6,000 a year: a stiff backing that holds a soft rubber wiper beside a moving rail.

Datum: the face it is screwed to, z 0, with y counted from the rail's middle. That face is 30 mm long and ends at y 15. The rubber lies between the face and your part as a bed 0.5 mm thick, out to y 13.9. It also wraps up round your inner edge at y 9.9 and is bonded on.

Two M1.4 screws with 2 mm heads go in at y 12.4, 21 mm apart. The rubber has 2.2 mm holes there. Tightening the screws must not squeeze the rubber, or the wiper bows and loses the rail. The wiper itself presses with only about 0.1 N.

Dry dust, some grease, 5 to 60 °C. A press tool pays from 5,000 parts a year.

A force of 0.1 N needs little metal, so 0.3 mm stainless steel 304 is enough, and it won't rust in the open. The quantity pays for a press tool.

The strip is 30 mm long, like the face, and 4 mm wide, from y 9.9 to 13.9, so it covers the rubber bed from the wrapped edge to the outer one.

The screws decide the rest. Round each 1.5 mm hole the sheet is drawn down into a collar of 1.8 mm outside diameter and 0.5 mm height. The collar passes through the 2.2 mm hole in the rubber and stands on the steel face. The screw then clamps steel on steel, and the bed keeps its thickness. Beside each hole 0.75 mm of strip remains to the outer edge.

CAD program (CadQuery, mm):

```python
"""Seal strip. Here z 0 is the strip's underside, 0.5 mm above the face it is screwed to; the collars reach down to that face at z -0.5."""

import cadquery as cq

SLIDER_W = 30
SEAL_OUTER = 13.9
STRIP_INNER = 9.9
STRIP_T = 0.3
RUBBER_T = 0.5
SCREW_PITCH = 21
SCREW_OFFSET = 12.4
SCREW_HOLE_D = 1.5
STRIP_COLLAR_D = SCREW_HOLE_D + STRIP_T  # drawn down through the rubber, so that the screw (0.025 N m) clamps steel on steel
SIDES = (-1, 1)

screws = [(side * SCREW_PITCH / 2, SCREW_OFFSET) for side in SIDES]

collars = cq.Workplane("XY").pushPoints(screws).circle(STRIP_COLLAR_D / 2).extrude(-RUBBER_T)

strip = (
    cq.Workplane("XY", origin=(0, STRIP_INNER, 0))
    .box(SLIDER_W, SEAL_OUTER - STRIP_INNER, STRIP_T, centered=(True, False, False))
    .union(collars)
    .faces(">Z")
    .workplane(origin=(0, 0, 0))
    .pushPoints(screws)
    .hole(SCREW_HOLE_D)
)

result = strip
```
